This is the sliding conductor of one phase of a 600 A load-break switch in SF6; it drops 81 mm to open, carrying a gas-blast piston and an arcing tip with it. Heights are from its drive pin, switch closed: the 10 mm pin joins it to two levers 24 mm apart that pull with up to 480 N; a sleeve round it ends at 96 mm and holds a spring contact band for a 22 mm rod, which touches at 83 to 87 mm; and a like band in the fixed socket above, whose bore is 23 mm, touches at 239 to 243 mm. The piston has an M24 × 1.5 thread 14 mm deep and its foot belongs at 181.6 mm, and the tip, 22 mm across with a socket 12 mm wide and 5 mm deep, starts at 244.6 mm; yearly need is 600.

A plain 22 mm rod suits both contact bands and gives 600 / 380 = 1.6 A/mm². I turn it from copper ETP and silver-plate it all over, because the lower band slides along 81 mm of it and the upper band wipes its end at every operation.

The piston is passed over the top, so its M24 thread stands just proud of the 22 mm rod. A 28 mm collar, 4 mm thick, stops it at the right height. With the switch open, the collar is still 1.2 mm above the sleeve.

The copper runs 2 mm past the upper band's contact line, so the load current enters copper and the tip only takes the arc. An 11.8 mm spigot, 4.9 mm long, centres the tip for brazing.

At the bottom, the rod fits between the levers with 1 mm each side. The reamed 10 mm cross hole leaves about 168 mm², so 480 N gives 2.9 MPa. The end is tapered to enter the lower band.

The model, in CadQuery:

```python
"""Moving contact. About its pin."""

from math import radians, tan
import cadquery as cq

PLAY = 0.2
POLE_Y = -190
PIN_D = 10
ROCKER_ARM = 100
ROCKER_SWING = 44
ROCKER_AT = (POLE_Y + ROCKER_ARM, 500)
STROKE = 2 * ROCKER_ARM * tan(radians(ROCKER_SWING / 2))
CONTACT_PIN_Z = ROCKER_AT[1] + STROKE / 2
CONTACT_D = 22
CONTACT_TOP = 785
NOZZLE_Z = 722
NOZZLE_THREAD = 24
NOZZLE_HUB = 14
TIP_SOCKET = (12, 5)


def turn(profile):
    """A profile of (diameter, z) revolved about z."""
    points = [(d / 2, z) for d, z in profile]
    return cq.Workplane("XZ").polyline(points).close().revolve(360, (0, 0), (0, 1))


top, seat = CONTACT_TOP - CONTACT_PIN_Z, NOZZLE_Z - CONTACT_PIN_Z
rod = turn([(0, -16), (CONTACT_D - 4, -16), (CONTACT_D, -13), (CONTACT_D, seat - 4), (28, seat - 4), (28, seat), (CONTACT_D, seat), (CONTACT_D, seat + 3),
            (NOZZLE_THREAD, seat + 4), (NOZZLE_THREAD, seat + NOZZLE_HUB - 1), (CONTACT_D, seat + NOZZLE_HUB), (CONTACT_D, top),
            (TIP_SOCKET[0] - PLAY, top), (TIP_SOCKET[0] - PLAY, top + TIP_SOCKET[1] - 0.1), (0, top + TIP_SOCKET[1] - 0.1)])  # M24 x 1.5 for the nozzle
rod = rod.cut(cq.Workplane("YZ").circle(PIN_D / 2).extrude(CONTACT_D, both=True))

result = rod
```
